- Closes the base of a desktop robot arm from below and serves as its battery cover. Pupils remove it with a screwdriver.
- Datum: the arm's turning axis, with z up from the desk.
- The smoke-tinted, see-through shell above ends at z = 10. Its outline is two crossed 182 × 87 mm rectangles with 9 mm corners, joined to a 146 mm disc. The floor must match its look.
- Four posts in the shell end at z = 36, 46 mm from the axis, on the centre line of each lobe. Each has a 4.7 mm seat, 1.1 mm deep, and a pilot hole for a 2.6 mm tapping screw.
- Four D cells (34.2 × 61.5 mm at most, 140 g each) lie across the lobes, with their axes at z = 22.5 and 70 mm out.
- Eight feet, 12 mm across and 2 mm thick, go under the lobes' corners.
- Near tipping, two feet carry almost all of 17 N.
- 20,000 a year, used indoors.

The floor has to carry four cells, meet the shell's outline and reach screw posts that end 26 mm above the seam.

I mould it in polycarbonate, which matches the shell and stands knocks. At 20,000 a year one mould pays. It is a shallow tray, 3 mm thick, from z = 2 to the seam at z = 10. Its sides draw in by 1.5° toward the underside, so that it leaves the mould. A knock can crack polycarbonate from a sharp inside corner, so the corners along the tray's floor are rounded: by 1.5 mm where the floor meets the walls, 0.5 mm round the foot of each tube, and 0.3 mm round the foot of each rib under the cells, which stands only 0.35 mm high in its middle.

Two ribs under each cell are cut to a 34.3 mm round. They hold the cell just clear of the floor and stop it rolling.

Four tubes rise to the shell's posts. Each is 8.4 mm across at the top, leaving 1.4 mm of wall round the 5.6 mm room for the screw's head. The head seats 2 mm below the top, so a 10 mm screw has 8 mm left for the shell. The cost is a driver that reaches 32 mm up.

A 4.2 mm collar on each tube enters the shell's seat. It has 0.5 mm of play there, but the 2.6 mm screw has only 0.3 mm in its 2.9 mm hole, so 0.3 mm is what takes up the scatter of shrinkage between two large mouldings. That is enough: polycarbonate shrinks by 0.5 to 0.7%, which over the 92 mm between opposite posts makes a difference of 0.18 mm at most.

The part in CadQuery (millimetres):

```python
"""Base floor. The floor is the battery cover too."""

import math
import cadquery as cq

WALL = 2
DRAFT = 1
LOW_DRAFT = 0.5
CLEAR = 2.9
HEAD_ROOM = 5.6
HEAD_TUBE = 8.4
CENTRING, CENTRING_H = 4.2, 0.9  # a collar round a screw that centres one moulding on the next
FOOT_H = 2
BASE_SEAM = 10
LOBE_L = 182
LOBE_W = 87
LOBE_CORNER = 9
BASE_R = 73
BASE_WALL, BASE_DRAFT = 3, 1.5
WALL_COVE, TUBE_COVE, CRADLE_COVE = 1.5, 0.5, 0.3  # radii where the floor meets the walls, the tubes and the ribs under the cells
CELL_BAY = 34.3
CELL_R = 70
CELL_Z = 22.5
FLOOR_SCREW_R, FLOOR_POST = 46, 36


def sin(degrees):
    return math.sin(math.radians(degrees))


def cos(degrees):
    return math.cos(math.radians(degrees))


def tan(degrees):
    return math.tan(math.radians(degrees))


def polar(radius, angle, centre=(0, 0)):
    return (centre[0] + radius * cos(angle), centre[1] + radius * sin(angle))


QUARTERS = [0, 90, 180, 270]


def peg(d, z0, z1, at=(0, 0), draft=LOW_DRAFT):
    """A round boss or hole, d across at z0, that narrows toward z1."""
    start, way = cq.Vector(at[0], at[1], z0), cq.Vector(0, 0, math.copysign(1, z1 - z0))
    length = abs(z1 - z0)
    if draft:
        return cq.Solid.makeCone(d / 2, d / 2 - length * tan(draft), length, start, way)
    return cq.Solid.makeCylinder(d / 2, length, start, way)


def centring_collar(z, at):
    return (
        cq.Workplane("XY", origin=(at[0], at[1], z))
        .circle(CENTRING / 2)
        .extrude(CENTRING_H)
        .faces(">Z")
        .chamfer(0.2)
    )


def cell_cradle(z0, z1):
    """Two saddles for one D cell, from z0 to the wall at z1."""
    cell = cq.Workplane("XZ", origin=(CELL_R, 0, CELL_Z)).circle(CELL_BAY / 2).extrude(50, both=True)
    spread = 2 * (z0 - z1) * tan(LOW_DRAFT)
    return [
        cq.Workplane("XY", origin=(CELL_R, y, z0))
        .rect(32, 1.2)
        .workplane(offset=z1 - z0)
        .rect(32 + spread, 1.2 + spread)
        .loft(ruled=True)
        .cut(cell)
        for y in (-18, 18)
    ]


def lobe_outline(inset=0):
    return (
        cq.Sketch()
        .rect(LOBE_L - 2 * inset, LOBE_W - 2 * inset)
        .vertices()
        .fillet(LOBE_CORNER - inset)
    )


def floor_body():
    """Two crossed lobes and a disc, which narrow from the seam to the foot."""
    height = BASE_SEAM - FOOT_H
    foot = lobe_outline(height * tan(BASE_DRAFT)).moved(cq.Location(cq.Vector(0, 0, -height)))
    lobes = cq.Workplane("XY", origin=(0, 0, BASE_SEAM)).placeSketch(lobe_outline(), foot).loft(ruled=True)
    return (
        lobes.union(lobes.rotate((0, 0, 0), (0, 0, 1), 90))
        .union(peg(2 * BASE_R, BASE_SEAM, FOOT_H, draft=BASE_DRAFT))
    )


def floor_cavity(body):
    """Arcs at the outline's hollow corners keep the wall even, and let one smooth cove run round its foot."""
    outline = body.faces(">Z").val().outerWire()
    depth = BASE_SEAM - FOOT_H - BASE_WALL
    rim = outline.offset2D(-BASE_WALL, "arc")[0]
    foot = outline.offset2D(-BASE_WALL - depth * tan(BASE_DRAFT), "arc")[0]
    return cq.Solid.makeLoft([rim, foot.moved(cq.Location(cq.Vector(0, 0, -depth)))], True)


posts = [polar(FLOOR_SCREW_R, a) for a in QUARTERS]
on_floor = cq.selectors.NearestToPointSelector((0, 0, FOOT_H + BASE_WALL))

# each fillet rounds the corners that the line before it has made; polycarbonate cracks from sharp ones
floor = floor_body()
floor = floor.cut(floor_cavity(floor))
floor = floor.faces(on_floor).edges().fillet(WALL_COVE)

for rib in cell_cradle(BASE_SEAM, FOOT_H + 1):
    for a in QUARTERS:
        floor = floor.union(rib.rotate((0, 0, 0), (0, 0, 1), a))
rib_feet = [edge for wire in floor.faces(on_floor).val().innerWires() for edge in wire.Edges()]
floor = floor.newObject(rib_feet).fillet(CRADLE_COVE)

for at in posts:
    floor = floor.union(peg(HEAD_TUBE, FLOOR_POST, FOOT_H + 1, at, -DRAFT))
floor = floor.faces(on_floor).edges("%CIRCLE").filter(lambda edge: edge.IsClosed()).fillet(TUBE_COVE)

for at in posts:
    floor = (
        floor.union(centring_collar(FLOOR_POST, at))
        .cut(peg(HEAD_ROOM, FLOOR_POST - WALL, FOOT_H, at, -DRAFT))
        .cut(peg(CLEAR, FLOOR_POST - WALL, FLOOR_POST + CENTRING_H, at, 0))
    )

result = floor
```
